This piece closes the top of a lift frame. Measured from the lifting column's axis, x across and y back, it rests on an upright 280 x 20 mm centred at y 188, and on two 20 mm ribs at x ±108 that run from y 198 to 294. Each rib has a horn, 20 x 28 mm and 12 mm high, centred at y 219, which takes a lifting eye and must end level with the top.

The column's rear face moves past at y 100. Two end buffers with M6 studs at (±108, 124) push up with 3,800 N together. Sheet covers lie on top, with M4 screws at (±76, 170), (±76, 262) and (±162, 275), and a 2 mm lip slips under them from y 250 back. A motor needs a way out 120 mm wide, open to the rear from y 205. We build 150 a year.

The horns set the thickness at 12 mm, and the covers then lie flat on plate and horns alike. S235 plate, laser-cut, gives the outline, the 140 mm motor way and two 22 x 30 mm windows that clear the horns by 1 mm all round. The lifting eyes therefore pull on the ribs and not on this plate.

The front edge stops at y 106, 6 mm short of the column. The buffers hang on that overhang. Taking the screws over the upright at y 188 as the pivot and the ribs' rear ends as the prop, 3,800 N × 64 mm is 243 N m. The weakest section, beside the horn windows, sees about 50 MPa.

Behind y 248 the top is milled down by 2 mm for the lip. The frame screws are countersunk, because sheet lies over them, and the covers' M4 threads are cut straight into the plate.

The model, in CadQuery:

```python
"""Tie plate."""

import cadquery as cq

SIDES = (1, -1)
FRAME_REAR = 296
CAB_REAR = 620
SHEET = 2
SEAM_SCREW_Y = 275
INFILL_SCREWS = [(s * 76, y) for s in SIDES for y in (170, 262)]
TOP_SCREWS = [(s * 162, SEAM_SCREW_Y) for s in SIDES]
EYE_Y = 219
PARTITION_Y = 300
PARTITION_TOP_LIP = 50
COLUMN_D = 200
SADDLE_T = 15
SPACER_T = 25
SEAT_DEEP = 1
LIFT_RAIL_X = 108
RAIL_TOP = 40  # HGH25CA
SADDLE_Y = COLUMN_D / 2 + SADDLE_T - SEAT_DEEP
UPRIGHT_T = 20
UPRIGHT_Y = SADDLE_Y + SPACER_T + RAIL_TOP - SEAT_DEEP
UPRIGHT_MID = UPRIGHT_Y + UPRIGHT_T / 2
TIE_W, TIE_FRONT, TIE_T = 350, 106, 12
SERVICE_W = 140
BUFFER_Y = SADDLE_Y + 10
CLEARANCE = {6: 6.6}

TIE_BOLT_X = (-130, -50, 50, 130)
TIE_RIB_Y = 270
RIB_Y = UPRIGHT_Y + UPRIGHT_T
HORN_L, HORN_PLAY = 28, 1  # a horn on each rib stands up through the tie plate; a DIN 580 M12 eye has 18.5 of thread in it
TIE_REBATE_Y = PARTITION_Y - PARTITION_TOP_LIP - 2


def block(x0, x1, y0, y1, z0, z1):
    return cq.Workplane("XY", origin=((x0 + x1) / 2, (y0 + y1) / 2, z0)).rect(x1 - x0, y1 - y0).extrude(z1 - z0)


service = block(-SERVICE_W / 2, SERVICE_W / 2, RIB_Y + 2, CAB_REAR, 0, TIE_T).edges("|Z").fillet(5)

# windows for the ribs' horns
windows = (
    cq.Workplane("XY")
    .pushPoints([(s * LIFT_RAIL_X, EYE_Y) for s in SIDES])
    .rect(UPRIGHT_T + 2 * HORN_PLAY, HORN_L + 2 * HORN_PLAY)
    .extrude(TIE_T)
    .edges("|Z")
    .fillet(1.5)
)

# takes the partition's lip
rebate = block(-TIE_W, TIE_W, TIE_REBATE_Y, FRAME_REAR, TIE_T - SHEET, TIE_T)

plate = (
    block(-TIE_W / 2, TIE_W / 2, TIE_FRONT, FRAME_REAR, 0, TIE_T)
    .edges("|Z")
    .fillet(6)
    .cut(service)
    .cut(windows)
    .cut(rebate)
)

top = cq.Workplane("XY", origin=(0, 0, TIE_T))
rebate_floor = cq.Workplane("XY", origin=(0, 0, TIE_T - SHEET))

# frame
plate = (
    plate.copyWorkplane(top)
    .pushPoints([(x, UPRIGHT_MID) for x in TIE_BOLT_X])
    .cskHole(CLEARANCE[6], 2.24 * 6, 90)
)
# ribs
plate = (
    plate.copyWorkplane(rebate_floor)
    .pushPoints([(s * LIFT_RAIL_X, TIE_RIB_Y) for s in SIDES])
    .cskHole(CLEARANCE[6], 2.24 * 6, 90)
)
# covers, tapped through M4
plate = plate.copyWorkplane(top).pushPoints(INFILL_SCREWS + TOP_SCREWS).hole(4)
# buffers, tapped through M6
plate = plate.copyWorkplane(top).pushPoints([(s * LIFT_RAIL_X, BUFFER_Y) for s in SIDES]).hole(6)

result = plate
```
